- Steadies a stainless water pipe, 10 mm across, along an aluminium beam on a drone. Two of these close round the pipe at each of two places.
- Datum: the pipe's axis. The beam's flat face lies 10 mm away and is parallel to it.
- M4 threads in the beam, 9.5 mm to either side of the axis. The beam is 5 mm thick.
- Load: the pipe and a small valve, under 0.5 kg together, plus vibration and tugs from a hose.
- The pipe must not be scratched or corroded where it is held.
- Water, detergent, sun.
- 800 a year.

Acetal suits a clamp that is always wet: it takes up almost no water, keeps the steel pipe off the aluminium beam and doesn't scratch it. It has to be a black, UV-stabilised grade, because natural acetal chalks and cracks in the sun. The outline is flat, so the saddle is laser-cut from 12 mm plate, pipe groove included. Only the two 4.5 mm screw holes are drilled across.

The same half serves both sides. From the axis to its outer face is 10 mm, so the inner half fills the space to the beam exactly. Each half starts 0.3 mm short of the axis. That leaves a 0.6 mm gap, and the screws close on the pipe instead of on the plastic.

At 30 mm wide, it keeps 2.25 mm between the groove and each screw hole, and 3.25 mm outside the hole.

CAD program (build123d, mm):

```python
"""Pipe saddle. Half of a clamp for the feed pipe, whose axis is z."""

from build123d import *

CLEAR = {2: 2.4, 3: 3.4, 4: 4.5, 5: 5.5, 6: 6.6}  # clearance holes, ISO 273
EYE_W = 20
PIPE_D = 10
SADDLE = (30, 12)
SADDLE_BOLT = 9.5
Y = Vector(0, 1, 0)
Z = Vector(0, 0, 1)
ON_END = (Align.CENTER, Align.CENTER, Align.MIN)
CUT = Mode.SUBTRACT


def at(origin, z=Z, x=None):
    return Location(Plane(origin=origin, x_dir=x, z_dir=z))


def rod(d, length, points, way=Z, mode=Mode.ADD):
    with Locations(*[at(p, way) for p in points]):
        Cylinder(d / 2, length, align=ON_END, mode=mode)


def hole(d, depth, points, way=-Z):
    rod(d, depth, points, way, CUT)


def outline(points, radius=0, plane=Plane.XY):
    """A face through the corners; a third number at a corner is its own radius."""
    face = Face(Wire.make_polygon([p[:2] for p in points]))
    for p in points:
        if r := p[2] if len(p) > 2 else radius:
            face = face.fillet_2d(r, [face.vertices().sort_by_distance((*p[:2], 0))[0]])
    return plane * (face if face.normal_at().Z > 0 else -face)


def panel(xs, ys, radius=0, plane=Plane.XY):
    return outline([(xs[0], ys[0]), (xs[1], ys[0]), (xs[1], ys[1]), (xs[0], ys[1])], radius, plane)


with BuildPart() as saddle:
    extrude(panel((-SADDLE[0] / 2, SADDLE[0] / 2), (0.3, EYE_W / 2), 1), SADDLE[1] / 2, both=True)
    hole(PIPE_D, SADDLE[1], [(0, 0, SADDLE[1] / 2)])
    hole(CLEAR[4], EYE_W, [(x, 0, 0) for x in (-SADDLE_BOLT, SADDLE_BOLT)], Y)

result = saddle.part
```
